- Holds a sheath's end beside a winch drum on a micro servo, and keeps the strand in its groove. 120 a year.
- Datum: the servo's shaft, at the underside of its ears; x toward the near end of the case, z along the shaft.
- Servo case: 22.8 × 12.2 mm, from x −16.7 to 6.1, top at z 6.8. Ears 2.5 mm thick; the far ear's screw is at x −19.2. A gear boss, 5.6 mm across, stands on the case at x −6.6, up to z 10.8.
- Drum: rim 17 mm across, from z 11.2 to 16. The groove has an 8 mm radius at z 13.2.
- The 1.4 mm strand arrives along x at y 8. Its sheath ends in an M3 × 0.5 stud, 9 mm long.
- The strand must be lifted out sideways for crimping while the housing is in place.
- Strand pull at stall: 0.35 N m / 8 mm = 44 N.
- Only the far ear's screw is free for fixing: a 2 mm tapping screw, 10 mm long, with a 3.8 mm head.

One screw cannot stop the housing from turning: 44 N acts 8 mm to the side of it. So a spur hooks over the flank of the case, up to 17 mm from the screw, where it needs only about 21 N to hold. The sheath also pushes the housing along the case, and a rib from the foot butts on the gear boss to take that.

A ring with a 0.9 mm wall stands 0.5 mm off the drum's rim and keeps the strand in its groove. The seat for the stud starts at x −15.4, so the stud's tip ends 6.4 mm short of the shaft's line. From there to the drum a 1.8 mm slot is open on top, and the strand lifts out through it.

It is printed in ABS on its rim, with foot and spur upward. The seat is printed as a 2.5 mm hole, 10 mm deep, and then tapped, since a printed M3 × 0.5 thread would be too coarse to hold.

CAD program (CadQuery, mm):

```python
"""Swing housing."""

import cadquery as cq

SLIP = 0.2  # on the diameter of a joint that slides together
SNUG = 0.1  # across a joint that a catch holds, where it must not rattle
LEAD = 0.4  # lead-in and edge chamfer
WALL = 0.9
SCREW_CLEAR = 2.4
SCREW_SINK = 4.4
STRAND_HOLE = 1.8
END_THREAD = 3
END_PITCH = 0.5
END_STUD = 9
SCREW_BOSS_R = 3.1
SERVO_L = 22.8
SERVO_W = 12.2
SERVO_EAR_T = 2.5
SERVO_HOLES = 27.8
SERVO_UP = 6.8
SERVO_AXIS = 6.1
SERVO_GEAR_D = 5.6
SERVO_GEAR_X = -6.6
SERVO_MID = SERVO_AXIS - SERVO_L / 2
FAR_EAR = SERVO_MID - SERVO_HOLES / 2
DRUM_R, DRUM_GROOVE_Z, DRUM_LOW = 8, 13.2, 11.2
HOUSING_TOP = 15.8
DRUM_LIP = 0.5
HOUSING_GAP, HOUSING_SEAT_X, HOUSING_SEAT_W, HOUSING_FOOT_T, HOUSING_RIB = 0.5, -15.4, 5.2, 3.4, 1.3
SPUR_X, SPUR_TIP, SPUR_DROP = (-11, -2), 1.6, 2  # the strands pull a housing round its screw, against a spur on the flank of the case
RIB_END_X = SERVO_GEAR_X - SERVO_GEAR_D / 2 - SNUG  # and along the case, until its rib butts on the gear's boss
STRAND_SLOT = 6.4  # from the tip of a sheath's end to the drum
HOUSING_MOUTH, HOUSING_DRILLED = (HOUSING_SEAT_X, DRUM_R, DRUM_GROOVE_Z), END_STUD + 2 * END_PITCH


def seat_thread(length):
    """The hole for a sheath's end, from its mouth at x = 0; it is printed at the thread's core, and then tapped."""
    return cq.Workplane("YZ").circle((END_THREAD - END_PITCH) / 2).extrude(length)


top = HOUSING_TOP
small = DRUM_R + DRUM_LIP + HOUSING_GAP
case_end, wall = SERVO_AXIS - SERVO_L, HOUSING_SEAT_W / 2
seat_in, seat_out = DRUM_R - wall, DRUM_R + wall

housing = cq.Workplane("XY", origin=(0, 0, DRUM_LOW)).circle(small + WALL).extrude(top - DRUM_LOW)

# the seat
seat = (
    cq.Workplane("YZ")
    .workplane(offset=HOUSING_SEAT_X)
    .moveTo(seat_in, DRUM_GROOVE_Z)
    .threePointArc((DRUM_R, DRUM_GROOVE_Z - wall), (seat_out, DRUM_GROOVE_Z))
    .lineTo(seat_out, top)
    .lineTo(seat_in, top)
    .close()
    .extrude(-HOUSING_SEAT_X - STRAND_SLOT + WALL)
)

# the outer wall of a strand's slot
slot_wall = cq.Workplane("XY", origin=(-STRAND_SLOT, DRUM_R - STRAND_HOLE / 2, DRUM_LOW)).box(
    STRAND_SLOT, STRAND_HOLE + WALL, top - DRUM_LOW, centered=False
)

# the spur
flank, tip, root = (SERVO_W + SLIP) / 2, SERVO_UP - SPUR_DROP, DRUM_R + wall
spur = (
    cq.Workplane("YZ")
    .workplane(offset=SPUR_X[0])
    .polyline([
        (flank + LEAD, tip),
        (flank + SPUR_TIP, tip),
        (root, DRUM_LOW),
        (DRUM_R + STRAND_HOLE / 2 + WALL, DRUM_GROOVE_Z),
        (flank, DRUM_GROOVE_Z),
        (flank, tip + LEAD),
    ])
    .close()
    .extrude(SPUR_X[1] - SPUR_X[0])
)

# a strut from the seats to the foot
strut = (
    cq.Workplane("XY")
    .workplane(offset=SERVO_UP)
    .polyline([
        (FAR_EAR, 0),
        (FAR_EAR + HOUSING_RIB, -HOUSING_RIB),
        (HOUSING_SEAT_X + 2 * HOUSING_RIB, seat_in + SLIP),
        (HOUSING_SEAT_X, seat_in + SLIP),
    ])
    .close()
    .extrude(top - SERVO_UP)
)

# the foot, and a rib from it to the ring, which stands on the case
foot = cq.Workplane("XY", origin=(FAR_EAR, 0, SERVO_EAR_T)).circle(SCREW_BOSS_R).extrude(top - SERVO_EAR_T)
rib = cq.Workplane("XY", origin=(FAR_EAR, 0, DRUM_LOW)).box(
    -FAR_EAR, HOUSING_RIB, top - DRUM_LOW, centered=(False, True, False)
)
case_rib = cq.Workplane("XY", origin=(FAR_EAR, 0, SERVO_UP)).box(
    RIB_END_X - FAR_EAR, HOUSING_RIB, top - SERVO_UP, centered=(False, True, False)
)

housing = housing.union(seat).union(slot_wall).union(spur).union(strut).union(foot).union(rib).union(case_rib)

case = cq.Workplane("XY", origin=(case_end - SLIP, 0, SNUG)).box(
    SERVO_L, SERVO_W + SLIP, SERVO_UP, centered=(False, True, False)
)

# under the drum the spur slopes away, and prints without support
drum_room = (
    cq.Workplane("XZ")
    .polyline([(0, DRUM_LOW - small), (small, DRUM_LOW), (small, top), (0, top)])
    .close()
    .revolve(360, (0, 0, 0), (0, 1, 0))
)

housing = housing.cut(case).cut(drum_room)

housing = housing.copyWorkplane(cq.Workplane("XY", origin=(FAR_EAR, 0, top))).cboreHole(
    SCREW_CLEAR, SCREW_SINK, top - SERVO_EAR_T - HOUSING_FOOT_T
)

# no sliver stays between the screw's head and the case
sliver = cq.Workplane("XY", origin=(FAR_EAR, 0, SERVO_EAR_T + HOUSING_FOOT_T)).box(
    SCREW_BOSS_R, SCREW_SINK - 1, SERVO_UP + SNUG - SERVO_EAR_T - HOUSING_FOOT_T, centered=(False, True, False)
)

strand_slot = cq.Workplane(
    "XY", origin=(-STRAND_SLOT, DRUM_R - STRAND_HOLE / 2, DRUM_GROOVE_Z - STRAND_HOLE / 2)
).box(STRAND_SLOT, STRAND_HOLE, top, centered=False)

result = housing.cut(sliver).cut(strand_slot).cut(seat_thread(HOUSING_DRILLED).translate(HOUSING_MOUTH))
```
